Twelve M12 screws of class 12.9 clamp a robot's cast-aluminium upper arm to its shoulder reducer. Each pulls with about 70 kN, through a head 18 across. This part lies between heads and casting and must keep the aluminium from yielding.

- Recess in the arm: 174 across, 18 deep.
- Screws, from the centre: at radius 72, at −18°, 0° and +18°, and at radius 52, at 0°; the same group again at 120° and 240°.
- A grease nipple stands in a 64 pocket at the centre and must stay within reach.
- A thin cap goes on top, held by three M6 screws on a 98 circle at 60°, 180° and 300°.
- The joint carries 2,400 N m at its peak, reversing.
- The cap covers only the middle, and reaches out between the groups of screws. The screw heads and the rim of this part lie open to the air, on the arm's outside.
- Yearly need: 100.

Directly under a head, over a 13.5 hole, the pressure is 70,000 / 111 = 630 MPa. Cast aluminium can't bear that, and mild steel would take a set. One C45 ring under all twelve heads can.

The ring is 173 across with a 64 hole, which leaves 0.5 all round in the recess and keeps the nipple open. Less its screw holes, it has about 18,500 mm² on the aluminium. Spread evenly, that would be 12 × 70,000 / 18,500 = 45 MPa. Under the heads it is more. Through 8 of steel a head's load widens at about 30°, from 18 to 27 across. These rounds overlap, so the four screws of a group share some 1,570 mm²: 4 × 70,000 / 1,570 = 180 MPa. The arm's A356 bears that only when hardened to T6, with a yield point of about 190 MPa; as cast it would give way.

It is 8 thick, so each head's load spreads before it reaches the casting, and the cap's M6 screws have eight turns of thread. A single ring also replaces twelve washers, for which the close pitch leaves little room: the two rows are only 20 apart.

All of it is a flat outline with holes, so it is laser-cut, but for the three M6 holes. The program draws these at 6, and a laser leaves C45 with a hard edge that spoils taps. They are left out of the cut, drilled 5 and tapped in a jig. Last, the ring is blackened and oiled, since its rim lies in the open.

CAD program (FreeCAD, mm):

```python
"""Shoulder ring."""

import math
import FreeCAD as App
import Part
from FreeCAD import Vector

CLEAR = {3: 3.4, 4: 4.5, 5: 5.5, 6: 6.6, 8: 9, 10: 11, 12: 13.5}
SHOULDER_RECESS = 174
SHOULDER_RING_T = 8
SHOULDER_BORE = 64


def drill(piece, spots, d, depth):
    """Cuts like through holes into the piece, up from its underside."""
    return piece.cut([Part.makeCylinder(d / 2, depth, Vector(x, y, 0)) for x, y in spots])


def polar(r, *angles):
    return [(r * math.cos(math.radians(a)), r * math.sin(math.radians(a))) for a in angles]


def circle_of(d, count, start=0):
    return polar(d / 2, *(start + 360 * k / count for k in range(count)))


OUTPUT_2_SPOTS = [spot for a in (0, 120, 240) for spot in polar(72, a - 18, a, a + 18) + polar(52, a)]
SHOULDER_CAP_SPOTS = circle_of(98, 3, 60)
recess = SHOULDER_RECESS
hole = SHOULDER_BORE
thickness = SHOULDER_RING_T

ring = Part.makeCylinder(recess / 2 - 0.5, thickness)
ring = ring.cut(Part.makeCylinder(hole / 2, thickness))
ring = drill(ring, OUTPUT_2_SPOTS, CLEAR[12], thickness)
ring = drill(ring, SHOULDER_CAP_SPOTS, 6, thickness)

result = ring
Part.show(result)
```
